A 27 kg spraying drone stands on two runners, and this is one of them. From the runner's middle, leg fittings sit at 68 mm either way; each is 24 mm wide, has an 18.1 mm bore and takes an M3 bolt straight across the runner. Outboard of each fitting goes a foam sleeve, 155 mm long with an 18 mm bore, which is glued to the runner and meets the ground. In a level 3 g landing the runner takes 400 N, shared by both sleeves. It drags through wet crop and stones, and a damaged one has to be changed in the field. We use 600 a year.

With the bores given, an 18 mm aluminium tube is the simple answer: sawn, drilled twice and anodised all over. It needs no bending or welding, so a spare is cheap to keep in the van.

The length is 488 mm. That leaves 164 mm outboard of each fitting, enough for the 155 mm sleeve with a little room to spare.

The wall is 1.5 mm. With 200 N at a sleeve's middle, 86 mm from the fitting, the tube sees 200 × 86/296 = 58 MPa. If only one very end touches a stone, all 400 N act 164 mm out and the stress reaches 222 MPa, still under the yield of 6061-T6. The two cross holes are 3.2 mm, at 176 and 312 mm from one end. Bolts alone hold the tube in its fittings, so it can be drawn out once the sleeve at one end is cut off. The spare goes in with one sleeve on, and its other is glued on afterwards.

The part in OpenSCAD (millimetres):

```openscad
// Skid, along z from one end; its middle is at z = 244.

$fn = 96;

SKID_HALF = 244;
LEG_Y = 68;
LEG_D = 18;
LEG_WALL = 1.5;
CROSS = 3.2;  // holes of the cross bolts
length = 2 * SKID_HALF;
eps = 0.1;

module tube(d, wall, length) {
    linear_extrude(length)
        difference() {
            circle(d = d);
            circle(d = d - 2 * wall);
        }
}

difference() {
    tube(LEG_D, LEG_WALL, length);

    for (s = [1, -1])
        translate([0, 0, SKID_HALF + s * LEG_Y])
            rotate([0, 90, 0])
                cylinder(d = CROSS, h = LEG_D + 2 * eps, center = true);
}
```
